An emergency stop button has to sit in the curved front of a robot's plastic hood. It must be easy to hit with a palm, yet not stick out so far that passing parcels catch it. About 5 to 10 mm proud is right. To release it, people pull the head out, and need 15 mm of finger room to its left and right.

The hood's wall is 2.8 mm of ABS, a cone of radius 263 at 39 mm above the floor that leans in by 3° going up. Its window is 66 wide and 38 high with 3.5 mm corners, centred 87 mm above the floor. A light begins 23.5 mm below that centre. Behind the wall, 60 mm are free.

The switch needs a 16 mm panel hole with the usual 1.7 × 1.7 mm key notch at the top, in a panel of 2 mm. Its head is 29 mm across and rises 27 mm from the panel; the body reaches 34 mm behind. Expect pushes of 100 N. We need 800 a year.

The head rises 27 mm, so a panel 20 mm inside the hood's surface leaves it 7 mm proud. That calls for a cup, injection moulded in ABS, which bonds well to the ABS hood.

The cup uses nearly the whole window. Its pocket is about 61 mm wide, which leaves 16 mm for fingers at each side of the head. The floor is 2 mm thick, with a 16.2 mm hole and the key notch, so the switch cannot turn. The cup's sides taper by 1.5° to leave the mould, and its floor is rounded 1 mm inside and 3 mm outside, which keeps the wall even.

The front edge fills the window with 0.2 mm of play, flush with the curve. Behind the hood, a 2 mm flange follows the cone and laps the window by 3.5 mm. It ends 1 mm above the light.

That flange is the weak point. A push pulls it off the hood, and only about 750 mm² of adhesive resist. At 100 N the mean stress is 0.13 MPa, but peel at the edge must be tested.

The part in FreeCAD (millimetres):

```python
"""Stop inset."""

import math
import FreeCAD as App
import Part
from FreeCAD import Vector

BODY_R = 263
BASE_Z = 20
BASE_T = 5
FLOOR_Z = BASE_Z + BASE_T
RIM_H = 14
SHELL_Z = FLOOR_Z + RIM_H
SHELL_TOP = 139
SHELL_DRAFT = 3
SHELL_WALL = 2.8  # what a 4 mm sheet thins to
BEVEL = 20
LEAN = math.tan(math.radians(SHELL_DRAFT))
GLUE = 0.1
BEHIND = SHELL_WALL + GLUE  # from the shell's outside to what is bonded inside it
WINDOW_R, WINDOW_PLAY = 3.5, 0.2
FLANGE_T = 2
FLANGE_LAP = 3.5
ROOT_R = FLANGE_T / 2  # inside, round the pocket's floor
INSET_Z = 87
INSET_W = 66
INSET_H = 38
INSET_WALL, INSET_DRAFT, INSET_R = 2, 1.5, 2.5
STOP_DEEP = 20
STOP_D = 16
PANEL_PLAY = 0.2
STOP_NOTCH = (1.7, 1.7)  # IEC 60947-5-1 key notch, width and depth


def cone(radius, inset, low, high, y=0.0):
    """A drum that leans in like the shell's wall."""
    r = radius - inset - (low - SHELL_Z) * LEAN
    return Part.makeCone(r, r - (high - low) * LEAN, high - low, Vector(0, y, low))


def inset_plane(depth):
    """The middle of an inset that faces -y, that far inside the shell's surface."""
    return Vector(0, depth - BODY_R + (INSET_Z - SHELL_Z) * LEAN, INSET_Z)


def rounded_rectangle(depth, width, height, radius):
    """A wire square to the inset, at that depth."""
    x, z = width / 2 - radius, height / 2 - radius
    arcs = []
    for i, (cx, cz) in enumerate([(x, z), (-x, z), (-x, -z), (x, -z)]):
        centre = inset_plane(depth) + Vector(cx, 0, cz)
        points = []
        for angle in (90 * i, 90 * i + 45, 90 * i + 90):
            a = math.radians(angle)
            points.append(centre + Vector(radius * math.cos(a), 0, radius * math.sin(a)))
        arcs.append(Part.Arc(*points))
    edges = []
    for i in range(4):
        edges.append(arcs[i].toShape())
        edges.append(Part.LineSegment(arcs[i].EndPoint, arcs[(i + 1) % 4].StartPoint).toShape())
    return Part.Wire(edges)


def inset_taper(depth, wall):
    """The inset's cup from in front of the shell to that depth: its outside, or with a wall its pocket."""
    shrink = 1.5 * WINDOW_PLAY + wall
    width, height = INSET_W - 2 * shrink, INSET_H - 2 * shrink
    radius = INSET_R + INSET_WALL - wall
    draft = (depth + 2) * math.tan(math.radians(INSET_DRAFT))
    taper = Part.makeLoft([
        rounded_rectangle(-2, width, height, radius),
        rounded_rectangle(depth, width - 2 * draft, height - 2 * draft, radius - draft),
    ], True, True)
    floor_y = inset_plane(depth).y
    floor_edges = [e for e in taper.Edges if abs(e.CenterOfMass.y - floor_y) < 0.01]
    return taper.makeFillet(ROOT_R + INSET_WALL - wall, floor_edges)


def flange_root(piece):
    """The edges where a cup leaves the back of its flange, which is the largest face that follows the shell."""
    faces = [f for f in piece.Faces if isinstance(f.Surface, Part.Cone) and len(f.Wires) > 1]
    back = max(faces, key=lambda f: f.Area)
    outer = back.OuterWire
    return [e for w in back.Wires if not w.isSame(outer) for e in w.Edges]


def inset(depth, holes):
    profile = rounded_rectangle(0, INSET_W + 2 * FLANGE_LAP, INSET_H + 2 * FLANGE_LAP, WINDOW_R + FLANGE_LAP)
    flange = Part.Face(profile).extrude(Vector(0, BEVEL, 0))
    flange = flange.common(cone(BODY_R, BEHIND, SHELL_Z, SHELL_TOP))
    flange = flange.cut(cone(BODY_R, BEHIND + FLANGE_T, SHELL_Z, SHELL_TOP))

    # this part stands in the shell's window
    profile = rounded_rectangle(-1.5, INSET_W - 2 * WINDOW_PLAY, INSET_H - 2 * WINDOW_PLAY, WINDOW_R)
    cup = Part.Face(profile).extrude(Vector(0, BEVEL, 0))
    cup = cup.cut(cone(BODY_R, BEHIND + FLANGE_T / 2, SHELL_Z, SHELL_TOP))
    cup = cup.fuse(flange).removeSplitter()
    cup = cup.fuse(inset_taper(depth + INSET_WALL, 0)).removeSplitter()
    cup = cup.makeFillet(ROOT_R / 2, flange_root(cup))  # more would sink the rim
    cup = cup.cut(inset_taper(depth, INSET_WALL))
    cup = cup.common(cone(BODY_R, 0, SHELL_Z, SHELL_TOP))
    for x, d in holes:
        cup = cup.cut(Part.makeCylinder((d + PANEL_PLAY) / 2, INSET_WALL,
                                        inset_plane(depth) + Vector(x, 0, 0), Vector(0, 1, 0)))
    return cup


cup = inset(STOP_DEEP, [(0, STOP_D)])
# keeps the switch from turning
notch = Part.makeBox(STOP_NOTCH[0], INSET_WALL, (STOP_D + PANEL_PLAY) / 2 + STOP_NOTCH[1],
                     inset_plane(STOP_DEEP) - Vector(STOP_NOTCH[0] / 2, 0, 0))
cup = cup.cut(notch).removeSplitter()

result = cup
Part.show(result)
```
